- Roof of a rover's electronics box, and the place where its instruments stand.
- Datum: the centre of the box's top frame, 290 mm wide (x) by 170 mm long (y).
- M4 nuts in the frame at (±80, ±75) and (±135, 0) mm.
- The roof of a hood starts at y = 85.5 mm, level with the frame. Rain must not run into the joint.
- Instruments: 5 kg on four M4 screws at x = 58 and 118, y = ±50 mm. They are fitted from above with the lid closed.
- Satellite receiver: M3 at (18, -47) and (18, 3). Patch antenna: M3 at (-104, -35) and (-104, -15).
- Four thin leads enter through a rubber seal for an 18 mm hole at (-78, 40).
- Drizzle and dust. Two a year.

A flat sheet is the simplest roof, with the frame to hold its edges. I take 5052, 2 mm thick, 289 by 178 mm. It stays half a millimetre inside the frame at the sides and rear, and reaches 8 mm over the hood, so water drips off past the joint. On the level hood it can still creep back under the sheet. A closed-cell foam strip, 5 mm wide and 1.5 mm thick, therefore goes under the edge all round, and 1 mm washers under the lid at the frame's screws stop its squeeze at a third.

The instruments are fitted from above, so their threads must be in the lid. The sheet has 5.4 mm holes for pressed-in closed nuts: they cannot turn, and no water follows the screw. 5052 is soft enough to take them. 

The remaining holes are plain: 4.5 mm for the frame's screws, 3.4 mm for receiver and antenna, and 18 mm for the seal. The screws in the 4.5 and 3.4 mm holes need rubber-faced washers under their heads, or water follows them into the box. How far the sheet gives under 5 kg on rough ground has to be tested.

The part in CadQuery (millimetres):

```python
"""Lid. Laps over the hood, and takes the payload beside the receiver.

The centre of the box's frame lies at (0, -60) here, and the lid's underside on z = 0.
"""

import cadquery as cq

CLEARANCE = {3: 3.4, 4: 4.5, 5: 5.5}
PROFILE = 20
BODY_HALF = 145
CLINCH_HOLE = 5.4
BOX_REAR = -BODY_HALF
BOX_L = 170
LID_T = 2
LID_SCREW_X = 80
LID_LAP = 8
PAYLOAD_AT, PAYLOAD_HOLES = (88, -60), (60, 100)  # four closed M4 nuts in the lid
GROMMET_HOLE = 18
RECEIVER_AT = (18, -82)
PATCH_AT = (-104, -85)
RECEIVER_SCREW, PATCH_SCREW = 25, 10


def corners(x, y):
    return [(a * x, b * y) for a in (-1, 1) for b in (-1, 1)]


RECEIVER_SCREWS = [(RECEIVER_AT[0], RECEIVER_AT[1] + s * RECEIVER_SCREW) for s in (-1, 1)]
PATCH_SCREWS = [(PATCH_AT[0], PATCH_AT[1] + s * PATCH_SCREW) for s in (-1, 1)]
LID_Y = BOX_REAR + (BOX_L + LID_LAP + 1) / 2
LID_SCREWS = [(x, BOX_REAR + BOX_L / 2 + y) for x, y in corners(LID_SCREW_X, (BOX_L - PROFILE) / 2) + [(s * (BODY_HALF - PROFILE / 2), 0) for s in (-1, 1)]]
PAYLOAD_NUTS = [(PAYLOAD_AT[0] + x, PAYLOAD_AT[1] + y) for x, y in corners(PAYLOAD_HOLES[0] / 2, PAYLOAD_HOLES[1] / 2)]
LID_SEAL_AT = (-78, -20)

lid = (
    cq.Workplane("XY")
    .move(0, LID_Y)
    .rect(2 * BODY_HALF - 1, BOX_L + LID_LAP)
    .extrude(LID_T)
    .edges("|Z")
    .fillet(2)
    .faces(">Z")
    .workplane(origin=(0, 0, LID_T))
    .pushPoints(LID_SCREWS)
    .hole(CLEARANCE[4])
    .pushPoints(RECEIVER_SCREWS + PATCH_SCREWS)
    .hole(CLEARANCE[3])
    .pushPoints(PAYLOAD_NUTS)
    .hole(CLINCH_HOLE)
    .pushPoints([LID_SEAL_AT])
    .hole(GROMMET_HOLE)
)

result = lid
```
